We need the top cover of a small indoor quadcopter, 200,000 a year, as light as it can be. Heights are from the floor and positions from the centre, in mm: it meets the lower shell at height 33 on an X-shaped outline, 5.7 in radius round four motors on a 48 square and 32.4 across the waist, and 1.4 x 5 screws come up 19.3 out on each diagonal with their heads seated at 31.2. The 6.0 diameter motor cans end at height 41 under 3.6 diameter noses and must be kept from rising; propeller hubs start at 44.9; wiring inside rises to 38.5 near the middle; each propeller guard sits at 35.4 and pushes a peg, 1.66 over its corners, down 6.7 outside the motor axis; and a switch knob 1.8 wide, sliding 2 sideways, comes out at the rear at height 34.5.

A 1 mm ABS skin, injection moulded and parted at the seam, keeps this cover light. It domes to 42.2 mm, which clears the hubs and leaves room over the wiring.

Over each motor the skin rises into a turret that stops 0.15 mm above the can, so the motor is trapped without glue. Its 4.2 mm hole leaves 0.3 mm round the nose, and three windows let air reach the can.

The screws bite in four bosses with pilots of about 1.1 mm. The boss ends stand 0.7 mm below the seam as spigots and locate the two shells before the screws go in.

Outside each pod is a lug with a 1.5 mm hole, which crushes only the corners of the guard's peg. The switch opening is 4.4 mm wide, 0.3 mm more than the knob's sweep at each end. There are also sixteen 1 mm wide vents on the arms.

The model, in build123d:

```python
"""Upper shell."""

import math
from functools import cache
from build123d import *

MOTOR_SPACING = 48
ARM = MOTOR_SPACING / math.sqrt(2)
WALL = 1.0
SEAM = 33
WAIST = 16.2
POD_R = 5.5
DRAFT = 1
DOME_TOP, DOME_EASE, DOME_DROOP, DOME_SKIRT = 42.2, 10.5, 0.12, 0.5
DOME_BLEND, DOME_BLEND_REACH = 0.4, 6
MOTOR_D, MOTOR_LENGTH, MOTOR_Z = 6, 15, 26
BELL_R, BELL_SHOULDER_R, BELL_TOP = POD_R + 0.2, 5.25, 37.7
TURRET_BASE_R, TURRET_TOP_R, TURRET_TOP = 4.55, 3.9, 42.1
TURRET_HOLE_D = 4.2
WINDOWS, WINDOW_WIDTH = 3, 2.4
UPPER_WINDOW_SILL = 38.7
LUG_AT = 6.7
LUG_R = 1.7
LUG_TOP = 35.4
PEG_D = 1.5
VENTS = [((22.4, 2.5), (21.1, 4.8)), ((25.3, 2.3), (24.5, 3.9))]
VENT_WIDTH = 1.0
PILOT_D = 1.1
SHELL_SCREW_AT, SHELL_SCREW_SEAT, SHELL_SCREW_LENGTH = 19.3, 31.2, 5
BOSS_D = 3
SPIGOT = 0.7
SWITCH_OPENING_WIDTH = 4.4
SWITCH_LINTEL = 35.8
UP = (Align.CENTER, Align.CENTER, Align.MIN)
DOWN = (Align.CENTER, Align.CENTER, Align.MAX)


def arms(distance=0):
    """The four arms' frames, x pointing outward, at a distance from the centre."""
    return PolarLocations(distance, 4, 45)


def lean(height, angle=DRAFT):
    return height * math.tan(math.radians(angle))


def post(d, bottom, top, draft=DRAFT):
    """A round boss or core on the z axis, of diameter d at its top; a positive draft widens it downward."""
    with BuildPart() as part:
        with Locations((0, 0, bottom)):
            Cone(d / 2 + lean(top - bottom, draft), d / 2, top - bottom, align=UP)
    return part.part


def flank(waist, radius):
    """The hollow arc on the +y side that touches two pods: its radius, and where it touches the right one."""
    side = MOTOR_SPACING / 2
    arc = (side ** 2 + (waist - side) ** 2 - radius ** 2) / (2 * (radius + side - waist))
    pod = Vector(side, side)
    return arc, pod + (Vector(0, waist + arc) - pod) * (radius / (arc + radius))


def quarter_outline(waist, radius):
    """A quarter of the X-shaped plan: round one pod, then along the flank to the next."""
    _, touch = flank(waist, radius)
    tip = Vector(1, 1).normalized() * (ARM + radius)
    return Edge.make_three_point_arc((touch.Y, touch.X), tip, touch), Edge.make_three_point_arc(touch, (0, waist), (-touch.X, touch.Y))


def dome_rise(x, y):
    """Height of the dome over its skirt, as a share of the whole. Round the outer side of a pod it is a body of revolution."""
    x, y = sorted((abs(x), abs(y)))
    arc, touch = flank(WAIST, POD_R)
    pod = Vector(MOTOR_SPACING / 2, MOTOR_SPACING / 2)
    off = Vector(x, y) - pod
    blend = 1 + DOME_BLEND * math.exp(-(off.length / DOME_BLEND_REACH) ** 4)
    if off.cross(touch - pod).Z > 0:
        x, y, _ = pod + (touch - pod) * (off.length / POD_R)
    rise = blend * (1 - DOME_DROOP * (x * x + y * y) / ARM ** 2)
    for along, across in ((y, x), (-y, x), (x, y), (-x, y)):
        inside = max(math.hypot(WAIST + arc - along, across) - arc, 0)
        rise *= math.sqrt(math.tanh(inside / DOME_EASE) / math.tanh(WAIST / DOME_EASE))
    return rise


def dome(inset):
    """The upper shell's body, lofted through rings from the rim to the crown; inset by a wall, it is the room inside."""
    base = SEAM - DOME_SKIRT

    def on_skin(p):
        return Vector(p.X, p.Y, base + (DOME_TOP - base) * dome_rise(p.X, p.Y))

    def under_skin(p):
        east, north = Vector(0.001, 0), Vector(0, 0.001)
        return on_skin(p) - (on_skin(p + east) - on_skin(p - east)).cross(on_skin(p + north) - on_skin(p - north)).normalized() * inset

    def plan(share):
        """A quarter of a ring seen from above, from waist to waist; as its share of the rim's size falls, the X rounds off to a circle."""
        inward = 2.5 * (1 - share ** 8)
        pod, side = quarter_outline(WAIST - inward, POD_R - inward)
        points = [(side @ (k / 12)).rotate(Axis.Z, -90) for k in range(6, 12)] + [pod @ (k / 6) for k in range(6)] + [side @ (k / 12) for k in range(6)]
        circle = [Vector(WAIST - inward, 0).rotate(Axis.Z, 5 * k) for k in range(18)]
        return [(c + (p - c) * share) * share for p, c in zip(points, circle)]

    rim = plan(1)
    inward = [(rim[k + 1] if k < 17 else rim[0].rotate(Axis.Z, 90)) - (rim[k - 1] if k else rim[-1].rotate(Axis.Z, -90)) for k in range(18)]
    rings = [[p + way.normalized().rotate(Axis.Z, 90) * inset + Vector(0, 0, base) for p, way in zip(rim, inward)]]
    rings += [[under_skin(p) for p in plan(math.cos(math.radians(angle)))] for angle in range(6, 85, 6)]
    rings.append([Vector(0.3, 0, DOME_TOP - inset - 0.002).rotate(Axis.Z, 5 * k) for k in range(18)])
    return Solid.make_loft([Wire(Edge.make_spline([p.rotate(Axis.Z, turn) for turn in range(0, 360, 90) for p in ring], periodic=True, parameters=list(range(73))))
                            for ring in rings])


def turret():
    """The top of a pod."""
    with BuildPart() as part:
        with BuildSketch(Plane.XZ) as profile:
            Polygon((0, SEAM - 0.7), (BELL_R + 0.05, SEAM - 0.7), (BELL_SHOULDER_R, BELL_TOP - 0.5), (TURRET_BASE_R, BELL_TOP + 0.2), (TURRET_TOP_R, TURRET_TOP), (0, TURRET_TOP), align=None)
            fillet(profile.vertices().filter_by(lambda corner: corner.X > 1 and corner.Y > SEAM), 0.8)
        revolve(axis=Axis.Z)
    return part.part


@cache
def upper_skin():
    with BuildPart() as part:
        add(dome(0))
        with arms(ARM):
            add(turret())
        with arms(ARM + LUG_AT):
            add(post(2 * LUG_R - 0.1, SEAM - 0.4, LUG_TOP))
    return part.part


@cache
def upper_room():
    """The hollow of the upper shell, with the screw bosses standing in it."""
    motor_top = MOTOR_Z + MOTOR_LENGTH
    with BuildPart() as part:
        add(dome(WALL))
        with arms(ARM):
            add(post(MOTOR_D + 0.12, SEAM + 1, motor_top + 0.15, 3))
            add(post(2 * (BELL_R - WALL) - 1, SEAM - 0.8, 36.4, 7.5))
        with arms(SHELL_SCREW_AT):
            add(post(BOSS_D + 0.15, SEAM, TURRET_TOP - 3, -0.7), mode=Mode.SUBTRACT)
            add(post(PILOT_D - 0.03, SEAM - 0.5, SHELL_SCREW_SEAT + SHELL_SCREW_LENGTH + 0.7, 0.5))
    return part.part


def upper_window():
    """A round-bottomed window in a turret, open to the top."""
    with BuildPart() as part:
        with BuildSketch(Plane.YZ.offset(MOTOR_D / 2 - 0.1)):
            with Locations((0, UPPER_WINDOW_SILL + 2.5)):
                SlotOverall(5, WINDOW_WIDTH, rotation=90)
        extrude(amount=2.5)
    return part.part


@cache
def upper_openings():
    """Turret windows, shaft holes, vents and the guards' peg holes."""
    with BuildPart() as pod:
        with PolarLocations(0, WINDOWS):
            add(upper_window())
        with Locations((0, 0, TURRET_TOP - 1.5)):
            Cylinder(TURRET_HOLE_D / 2, 2, align=UP)
        with Locations((LUG_AT, 0, SEAM - 1)):
            Cylinder(PEG_D / 2, LUG_TOP - SEAM + 2, align=UP)
    with BuildPart() as vents:
        with BuildSketch(Plane.XY.offset(SEAM + 1.2)):
            for inner, outer in VENTS:
                for flank in (1, -1):
                    a, b = (Vector(along, flank * across) for along, across in (inner, outer))
                    SlotCenterPoint((a + b) / 2, b, VENT_WIDTH)
        extrude(amount=5)
    with BuildPart() as part:
        with arms(ARM):
            add(pod.part)
        with arms():
            add(vents.part)
    return part.part


@cache
def switch_opening():
    with BuildPart() as part:
        with Locations((0, -WAIST + 0.5, SWITCH_LINTEL)):
            Box(SWITCH_OPENING_WIDTH, 4, SWITCH_LINTEL - SEAM + 1, align=DOWN)
    return part.part


@cache
def spigots():
    """The ends of the upper shell's bosses, which locate it in the lower shell."""
    with BuildPart() as part:
        with arms(SHELL_SCREW_AT):
            with Locations((0, 0, SEAM)):
                Cone(BOSS_D / 2 - 0.15, BOSS_D / 2 - 0.05, SPIGOT, align=DOWN)
                Cylinder(PILOT_D / 2 + 0.05, SPIGOT, align=DOWN, mode=Mode.SUBTRACT)
    return part.part


with BuildPart() as part:
    add(upper_skin())
    split(bisect_by=Plane.XY.offset(SEAM), keep=Keep.TOP)
    add(upper_openings(), mode=Mode.SUBTRACT)
    add(switch_opening(), mode=Mode.SUBTRACT)
    add(upper_room(), mode=Mode.SUBTRACT)
    add(spigots())

result = part.part
```
